The feet of a spraying drone end in bare plastic pegs that would slip and wear on hard ground. Each peg needs a soft cover.

- Peg: 15 mm diameter, 32 mm long from its shoulder (the datum), with the last 2 mm tapering to 13 mm. The shoulder is 18 mm across. Two pockets core the peg from one side, 1 to 13 mm and 15.5 to 29.5 mm from the shoulder, each 8 mm wide and 11.5 mm deep. They face sideways, within 13° of level.
- The peg lies level, with its axis 11 mm above the ground when the machine stands.
- Landing load: about 570 N across the peg, when it lands first.
- It must stay on in flight and in mud, yet be replaceable by hand without glue or tools.
- Sun, rain, pesticide and fertiliser.
- 24,000 a year.

EPDM stands sun and water-based sprays, and it grips hard ground. Compression moulding suits such a plain, thick rubber part.

The sleeve is a closed cap, 22 mm across, so it touches the ground with the peg's axis 11 mm up. Its bore is 14.6 mm on a 15 mm peg: the stretch holds it without glue, and a hand can still pull it off. A flared mouth helps it start over the peg.

The bore is 32 mm deep, so the mouth meets the shoulder as the peg reaches the bottom. Another 4 mm of rubber closes the end and protects the peg's tip, and its outer edge is rounded to 7 mm so that it slides over stones.

The landing load spreads over 15 x 32 mm, less up to 12% where the peg's pockets reach its underside: about 1.3 MPa at worst, which the 3.7 mm wall takes easily.

The model, in build123d:

```python
"""Foot sleeve."""

import functools
from build123d import *

FOOT_D = 22
FOOT_L = 118
FOOT_PEG_D = 15
FOOT_COLLAR = 23


def outline(points, inset=0):
    """A polygon; a third number rounds that corner."""
    if sum(a[0] * b[1] - a[1] * b[0] for a, b in zip(points, [*points[1:], points[0]])) < 0:
        points = points[::-1]
    with BuildSketch() as sketch:
        Polygon(*(p[:2] for p in points), align=None)
        for x, y, *r in points:
            if r and r[0]:
                fillet(sketch.vertices().sort_by_distance((x, y, 0))[0], r[0])
        if inset:
            offset(amount=-inset, kind=Kind.INTERSECTION)
    return sketch.sketch


def spin(profile, mode=Mode.ADD, arc=360):
    """Revolves an outline of radius and height about z."""
    with BuildPart() as feature:
        revolve(Plane.XZ * outline(profile), Axis.Z, arc)
    add(feature.part, mode=mode)


@functools.cache
def make_foot_sleeve():
    length, r, peg = FOOT_L / 2 - FOOT_COLLAR, FOOT_D / 2, FOOT_PEG_D / 2 - 0.2
    with BuildPart() as part:
        spin([(peg + 0.6, 0), (r, 0), (r, length, 7), (0, length), (0, length - 4), (peg, length - 4, 1), (peg, 1)])
    return part.part


result = make_foot_sleeve()
```
